- Sits between the end of a turning planet gear and the wall of its carrier, and keeps the needles in.
- Pin through it: 8.02 mm. All radii are from the pin's axis.
- Needles fill the space from the pin out to radius 6.
- Gear: 20 mm long, 12.03 mm bore, tooth roots at radius 11.
- The carrier's walls are 22.3 mm apart. One washer goes at each end, and the gear needs 0.2 to 0.4 mm of end play in all.
- The sun gear's teeth come to within 11.25 mm of the axis.
- Light end load, 1,600 rpm, greased.
- Six a gearbox, 9,000 a year.

At 9,000 a year a flat ring is die work: pierced and blanked from hard spring-steel strip in one compound stroke, so bore and outside are concentric, then tumbled to take off the burr. The hard strip needs no later heat treatment that could warp it.

Two washers of 1 mm leave 22.3 - 20 - 2 = 0.3 mm of play. The 8.2 mm bore slides over the pin with 0.18 to spare and covers the needles' ends.

At 18 mm outside, the washer gives the gear's end a bearing band about 2.7 mm wide, stays inside the tooth roots and clears the sun by 2.25 mm. It is free to creep round the pin, which spreads the wear.

The part in CadQuery (millimetres):

```python
"""Thrust washer."""

import cadquery as cq

WASHER_BORE, WASHER_D, WASHER_T = 8.2, 18, 1
bore = WASHER_BORE
d = WASHER_D
thickness = WASHER_T

result = cq.Workplane("XY").circle(d / 2).circle(bore / 2).extrude(thickness)
```
